A vacuum line has to widen from a 60 mm bore to a 98 mm bore, and this piece does it. Deposits are wiped out by hand, so there must be no shelf inside.

Datum is the end face of the small tube. The tube is 65 mm outside and ends in a spigot 62.3 mm across and 2.2 mm long. The large flange has a socket 101 mm across and 5 mm deep, with its floor 49 mm beyond the datum. Clamp claws reach in to 115 mm diameter behind that flange, so stay clear of them.

Both joints must be gas-tight, with flush bores and no trapped gas. The walls see 1 bar from outside with a factor of at least 4, and 17 N·m of bending at the small end. Volume is 200 a year.

A cone at 30° to the axis avoids a shelf and takes 33 mm of the length. At 25° it would take 41 mm, leaving too little straight neck for a 6 mm weld spigot.

It is spun from 2.5 mm 304L sheet, since a solid bar would mostly become swarf. Bends of 8 mm on the bore keep the tightest surface at 5.5 mm, over twice the thickness.

Spinning thins the wall and isn't accurate enough for weld joints, so both seats are turned afterwards. The small end gets a socket 62.5 mm across and 2 mm deep. The large end gets a 100.8 mm spigot, with 0.2 mm of play in the flange. It still cleans up if the wall has thinned by 30%. Its finished wall is 1.4 mm, which as an endless tube would buckle at about 12 bar.

The model, in FreeCAD:

```python
"""Reducer cone. Small end on z = 0; the datum, the end face of the small tube, is at z = 2."""

import math
import FreeCAD as App
import Part
from FreeCAD import Vector

LENGTH = 216  # of the whole adapter, between the seal faces of its two end flanges
BREAK = 0.3  # small chamfer: lead-ins and broken edges
BORE = 60
TUBE_L = 155  # length of the small tube, with its spigot
STEP_D = 62.5  # the cone's socket, at mid-wall
STEP_DEPTH = 2
F_SEAM_DEPTH = 5  # flange at the small tube's far end: from its seal face to the floor of its socket
CONE_T = 2.5
CONE_BORE = 98
CONE_ANGLE = 30
CONE_NECK = 6
CONE_BEND = 8  # radius of both bends, on the bore
CONE_SPIGOT_D = 100.8  # cleans up on a wall that spinning has thinned by 30%
CONE_SPIGOT_L = 6
CONE_KNEE = CONE_NECK + (CONE_BORE - BORE) / 2 / math.tan(math.radians(CONE_ANGLE))
K_SEAM_DEPTH = 7
F_FACE_Y = -TUBE_L / 2 - F_SEAM_DEPTH
K_FACE_Y = F_FACE_Y + LENGTH
CONE_Y = TUBE_L / 2 - STEP_DEPTH
CONE_L = K_FACE_Y - K_SEAM_DEPTH - CONE_Y


def bends(t):
    """Three points on the neck's bend and three on the knee's, at a distance t outside the bore."""
    tangent = CONE_BEND * math.tan(math.radians(CONE_ANGLE / 2))
    neck_center = Vector(BORE / 2 + CONE_BEND, 0, CONE_NECK - tangent)
    knee_center = Vector(CONE_BORE / 2 - CONE_BEND, 0, CONE_KNEE + tangent)
    angles = [math.radians(a) for a in (0, CONE_ANGLE / 2, CONE_ANGLE)]
    neck = [neck_center + Vector(-math.cos(a), 0, math.sin(a)) * (CONE_BEND - t) for a in angles]
    knee = [knee_center + Vector(math.cos(a), 0, -math.sin(a)) * (CONE_BEND + t) for a in reversed(angles)]
    return neck, knee


neck, knee = bends(0)
outer_neck, outer_knee = bends(CONE_T)

spigot = Part.makePolygon([  # spigot, trued for the flange's socket
    knee[2],
    Vector(CONE_BORE / 2, 0, CONE_L),
    Vector(CONE_SPIGOT_D / 2 - BREAK, 0, CONE_L),
    Vector(CONE_SPIGOT_D / 2, 0, CONE_L - BREAK),
    Vector(CONE_SPIGOT_D / 2, 0, CONE_L - CONE_SPIGOT_L),
    Vector(CONE_BORE / 2 + CONE_T, 0, CONE_L - CONE_SPIGOT_L),
    outer_knee[2],
])
socket = Part.makePolygon([  # tube socket
    outer_neck[0],
    Vector(BORE / 2 + CONE_T, 0, 0),
    Vector(STEP_D / 2, 0, 0),
    Vector(STEP_D / 2, 0, STEP_DEPTH),
    Vector(BORE / 2, 0, STEP_DEPTH),
    neck[0],
])

profile = Part.Wire(
    socket.Edges
    + [Part.Arc(*neck).toShape(),
       Part.LineSegment(neck[2], knee[0]).toShape(),
       Part.Arc(*knee).toShape()]
    + spigot.Edges
    + [Part.Arc(*reversed(outer_knee)).toShape(),
       Part.LineSegment(outer_knee[0], outer_neck[2]).toShape(),
       Part.Arc(*reversed(outer_neck)).toShape()]
)
cone = Part.Face(profile).revolve(Vector(0, 0, 0), Vector(0, 0, 1), 360)

result = cone
Part.show(result)
```
